On the left side of a small rover, a plate closes the track frame next to the hull. Depth counts outward from its hull face; x runs tailward from midway between the frame screws; heights are from the ground. Hull pads, 14 × 9 mm, bear on it at x ±35, height 26.5, where M3 screws pass. The frame slides 4.5 mm back and 0.8 forward past those screws, and past the drive wheel's 7 mm hub at x 60.5 on the same height. The drive wheel's drum, 22 mm across, starts at depth 2.4. Three 3 mm axle pins end at depth 1.5, at (−62.5, 26.5), (−48.5, 11) and (45, 11); their wheels, 21, 14 and 14 mm across, start at depth 4. The track, 22 mm wide, runs round drum and wheels from depth −0.5 outward, so the plate's edges must stay inside its loop. A round-ended spacer from the outer plate, 8.4 mm wide, surrounds the front screw's slot and ends at depth 1.1; a 9 mm round one presses on the plate at the rear screw. The track pulls with up to 24 N. We build 20 a year.

The drum leaves only 2.4 mm, so the plate is 2 mm thick and clears it by 0.4. It is printed in PETG on its hull face, with the bosses upward.

The hub stays still while the plate slides, so it gets a slot 8 mm wide, half a millimetre clear on each side. The plate runs on behind the slot and covers most of the drum's inner face. The two screw slots are 8.7 × 3.4 mm.

Bosses 7 mm across rise to depth 3.7 and leave each wheel 0.3 mm. The pin seats go to depth 1.2, which gives the pins 0.3 mm of end play, so that the spacer and not a pin sets the distance between the plates.

The spacer drops into a seat 0.9 mm deep with 0.15 mm of play a side. This lines the plate up with its partner, and so keeps the axles square.

CAD program (OpenSCAD, mm):

```openscad
// Left inner plate. The face toward the hull on z = 0.

$fn = 96;
eps = 0.01;

AXLE_Z = 26.5;  // drive wheels, idlers and side screws
DRIVE_X = 60.5;
IDLER_X = -62.5;
ROAD_X = [-48.5, 45];
ROAD_WHEEL_D = 14;
TRACK_Y = 40.5;  // middle of each track
WHEEL_W = 13;
PIN_D = 3;
PIN_L = 18;
SEAT_PLAY = 0.2;
LEAD_IN = 0.4;
CLEAT_H = 4;
ROAD_Z = CLEAT_H + ROAD_WHEEL_D / 2;
PLATE_EDGE = 0.4;
PLATE_END_R = 9;
PLATE_CORNER_R = 5.5;
SCREW_X = [-35, 35];
SLOT_TRAVEL = 4.5;  // the frames slide back by this, which lets the tracks off
TAKE_UP = 0.8;  // and forward by this, which tightens the tracks
SLOT_R = 0.6;
INNER_Y = 30;  // inner plates, which run on over the drive wheels' faces
INNER_T = 2;
INNER_REAR_X = 59.5;
HUB_D = 7;  // thrust bosses round the axle pins, and the drive wheel's hub
END_PLAY = 0.3;
SPACER_W = 8.4;  // the front spacer sits in the inner plate and keeps the axle pins square
SPACER_SEAT = 0.9;
DRIVE_ROOM = 1;  // of the drive wheel's hub in the inner plate, both sides together
FIT = 0.15;  // play a side in pockets
M3_CLEAR = 3.4;
AXLES = [[IDLER_X, AXLE_Z], for (x = ROAD_X) [x, ROAD_Z]];

hub = TRACK_Y - WHEEL_W / 2 - END_PLAY - INNER_Y;

// Disc with its lower edge chamfered
module plate_corner(at, r) {
    translate(at) {
        cylinder(h = PLATE_EDGE, r1 = r - PLATE_EDGE, r2 = r);
        translate([0, 0, PLATE_EDGE])
            cylinder(h = INNER_T - PLATE_EDGE, r = r);
    }
}

module plate_blank(rear_x) {
    hull() {
        for (x = [IDLER_X, rear_x])
            plate_corner([x, AXLE_Z], PLATE_END_R);
        for (x = ROAD_X)
            plate_corner([x, ROAD_Z], PLATE_CORNER_R);
    }
}

// Round-ended, about what stands at x on the hull, for the frame's whole travel.
module slot(width, x) {
    hull()
        for (travel = [-SLOT_TRAVEL, TAKE_UP])
            translate([x + travel, AXLE_Z])
                circle(d = width);
}

module screw_slots() {
    for (x = SCREW_X)
        translate([x + (TAKE_UP - SLOT_TRAVEL) / 2, AXLE_Z])
            offset(r = SLOT_R)
                square([TAKE_UP + SLOT_TRAVEL + M3_CLEAR - 2 * SLOT_R, M3_CLEAR - 2 * SLOT_R], center = true);
}

// Blind seat for an axle pin, with a lead-in at the boss's face
module pin_seat() {
    depth = hub - (TRACK_Y - PIN_L / 2 - INNER_Y) + END_PLAY;
    sink_r = PIN_D / 2 + LEAD_IN;
    translate([0, 0, hub - depth])
        cylinder(h = depth + eps, d = PIN_D + SEAT_PLAY);
    translate([0, 0, hub - sink_r])
        cylinder(h = sink_r + eps, r1 = 0, r2 = sink_r + eps);
}

difference() {
    union() {
        plate_blank(INNER_REAR_X);

        // Bosses with seats for the axle pins
        for (at = AXLES)
            translate(at)
                cylinder(h = hub, d = HUB_D);
    }

    // Way for the drive wheel's hub
    translate([0, 0, -eps])
        linear_extrude(INNER_T + 2 * eps)
            slot(HUB_D + DRIVE_ROOM, DRIVE_X);

    for (at = AXLES)
        translate(at)
            pin_seat();

    // Seat for the side plate's spacer
    translate([0, 0, INNER_T - SPACER_SEAT])
        linear_extrude(SPACER_SEAT + eps)
            slot(SPACER_W + 2 * FIT, SCREW_X[0]);

    translate([0, 0, -eps])
        linear_extrude(INNER_T + 2 * eps)
            screw_slots();
}
```
